When a robotic mower docks, two metal contacts on its flank meet the dock's spring contacts. This is one of them.

Measured outward from the skirt's outer face:

- The contact reaches out through a slot in a plastic block whose wall lies from 9 to 11 mm; the pocket behind that wall is 33 mm wide.
- The dock touches it between 12 and 17 mm, and may arrive 10 mm off to either side.
- Inward, it passes a 9 × 5 mm hole in the 3.5 mm skirt, and a 0.5 mm² lead is soldered on behind.
- It carries 3 A at 21 V, and is wiped several times a day.
- Docking must push it neither in nor out.
- Rain, fertiliser and wet grass reach it.
- 40,000 a year.

A flat blank does everything here, so I stamp it from 1.5 mm brass strip with no bends. Brass conducts and solders well. After tumbling it gets 5 µm of nickel against corrosion and wear.

The outer part is 28 mm wide, so a dock contact 10 mm off centre still lands on metal, and its corners have a 3 mm radius. It ends at 18.5 mm, past the touching zone.

Shoulders 31 mm wide run from 0.1 to 8.9 mm. Trapped between the skirt at 0 and the block's wall at 9, they stop the blade from moving either way by more than about 0.1 mm, with no screw or rivet. A 6.3 mm tab runs inward to 12 mm, which leaves 8.5 mm behind the skirt for the soldered lead. At 3 A its section carries only 0.3 A/mm².

CAD program (build123d, mm):

```python
"""Charging blade."""

import math
from build123d import *

CONTACT_THICK = 1.5
CONTACT = [(-14, 18.5, 3), (-14, 8.9, 0), (-15.5, 8.9, 0.8), (-15.5, 0.1, 0.8), (-3.15, 0.1, 0.8), (-3.15, -12, 1), (3.15, -12, 1), (3.15, 0.1, 0.8), (15.5, 0.1, 0.8), (15.5, 8.9, 0.8), (14, 8.9, 0), (14, 18.5, 3)]


def outline(corners, grow=0, z=0):
    """A closed wire through corners (x, y, radius), grown outward by grow."""
    points = [Vector(c[0], c[1], z) for c in corners]
    turn = math.copysign(1, sum(a.cross(b).Z for a, b in zip(points, points[1:] + points[:1])))
    bends = []
    for i, corner in enumerate(corners):
        a, b = (points[i] - points[i - 1]).normalized(), (points[(i + 1) % len(points)] - points[i]).normalized()
        point = points[i] + Vector(a.Y + b.Y, -a.X - b.X) * (turn * grow / (1 + a.dot(b)))
        if len(corner) < 3 or not corner[2]:
            bends.append([point])
            continue
        radius = max(corner[2] + grow * turn * math.copysign(1, a.cross(b).Z), 0.4)
        half = math.acos(a.dot(b)) / 2
        reach = radius * math.tan(half)
        bends.append([point - a * reach, point + (b - a).normalized() * (radius / math.cos(half) - radius), point + b * reach])
    edges = []
    for bend, after in zip(bends, bends[1:] + bends[:1]):
        if len(bend) == 3:
            edges.append(Edge.make_three_point_arc(*bend))
        if (after[0] - bend[-1]).length > 1e-6:
            edges.append(Edge.make_line(bend[-1], after[0]))
    return Wire(edges)


def prism(corners, start, end, along="z", grow=0):
    """The outline, given in x, y (or x, z along y; y, z along x), drawn out from start to end."""
    plane = {"z": Plane.XY.offset(start), "y": Plane.XZ.offset(-start), "x": Plane.YZ.offset(start)}[along]
    return Solid.extrude(plane * Face(outline(corners, grow)), Vector(*[(end - start) * (a == along) for a in "xyz"]))


with BuildPart() as blade:
    add(prism(CONTACT, 0, CONTACT_THICK))

result = blade.part
```
